Sixteen battery cells stand in a row, pressed together between two of these plates. Heights count from the cells' underside, y from the row's middle.

- Bears on an insulating sheet 148 wide, 130 high and 1 mm thick, over the end cell. Creepage from the can round the sheet's edges: at least 5 mm.
- Takes up to 5 kN from swelling cells, spread over its face.
- Held by two steel bands round the row, 19 mm wide, centred 35 and 95 mm up. The row is 149 mm wide; the bands' inside corner radius is 3 mm.
- Outer face: M5 threads for a foot at y = ±50.5, 16 mm up, and for a bracket at y = ±20.5, 65 mm up.
- Top, 110 mm up: M4 threads at y = ±20.5 and ±50.5 for terminal posts. The plate serves either end.
- 120,000 a year.

This is a beam 149 mm wide, loaded over its face and held at its edges, with threads wanted in two directions. An extrusion in 6063-T6 suits that: sawn to 100 mm, then drilled and tapped in a jig.

- The profile is 12 mm thick with 2 mm walls and five voids. Four solid webs, 10 mm wide, stand exactly where the threads are.
- At 5 kN the moment is 5000 x 149 / 8 = 93,000 Nmm. Over the voids the section has 10,130 mm4, so the beam sees 55 MPa. The thin walls also bend between the webs; I estimate 130 MPa in all, 0.76 of the guaranteed yield of 170 MPa, to be tested.
- The inner upright corners are relieved by an 8 mm radius, and the plate starts 10 mm up. Creepage is then 7.5 + 1 = 8.5 mm at the sides. Without the reliefs it would be little more than the sheet's thickness.
- The outer corners have the bands' 3 mm radius.

The model, in CadQuery:

```python
"""End plate. A hollow profile; x = 0 bears on the row."""

import math

import cadquery as cq

CELL_W = 148
FILM = 0.5
ROW_W = CELL_W + 2 * FILM
PLATE_T, PLATE_H, PLATE_R, PLATE_WALL, WEB_W, WEB_YS = 12, 110, 3, 2, 10, (-50.5, -20.5, 20.5, 50.5)
PLATE_Z, PLATE_RELIEF = 10, 8  # creepage from the end cell's lower and upright edges
FOOT_SCREW_Z = 16
MONITOR_Z = 65
PLATE_M5 = list(zip(WEB_YS, (FOOT_SCREW_Z, MONITOR_Z, MONITOR_Z, FOOT_SCREW_Z)))
PLATE_M4, PLATE_M4_DEPTHS = [(PLATE_T / 2, y) for y in WEB_YS], (11, 14)

walls = [PLATE_T - ROW_W / 2, *[y + side * WEB_W / 2 for y in WEB_YS for side in (-1, 1)], ROW_W / 2 - PLATE_T]
side_y = ROW_W / 2
arc_mid = PLATE_RELIEF * math.sqrt(0.5)

plate = (
    cq.Workplane("XY", origin=(0, 0, PLATE_Z))
    .moveTo(0, PLATE_RELIEF - side_y)
    .threePointArc((arc_mid, arc_mid - side_y), (PLATE_RELIEF, -side_y))
    .lineTo(PLATE_T, -side_y)
    .lineTo(PLATE_T, side_y)
    .lineTo(PLATE_RELIEF, side_y)
    .threePointArc((arc_mid, side_y - arc_mid), (0, side_y - PLATE_RELIEF))
    .close()
    .extrude(PLATE_H - PLATE_Z)
    .edges("|Z and >X")
    .fillet(PLATE_R)
)
plate = plate.edges("|Z").filter(lambda e: e.Center().x < PLATE_RELIEF + 0.1).fillet(0.5)

for a, b in zip(walls[::2], walls[1::2]):
    chamber = (
        cq.Workplane("XY", origin=(PLATE_T / 2, (a + b) / 2, PLATE_Z))
        .rect(PLATE_T - 2 * PLATE_WALL, b - a)
        .extrude(PLATE_H - PLATE_Z)
        .edges("|Z")
        .fillet(2)
    )
    plate = plate.cut(chamber)

plate = plate.cut(cq.Workplane("YZ").pushPoints(PLATE_M5).circle(2.5).extrude(PLATE_T))
plate = (
    plate.copyWorkplane(cq.Workplane("XY", origin=(0, 0, PLATE_H)))
    .pushPoints(PLATE_M4)
    .cboreHole(2 * 1.65, 2 * 2, *PLATE_M4_DEPTHS)
)

result = plate
```
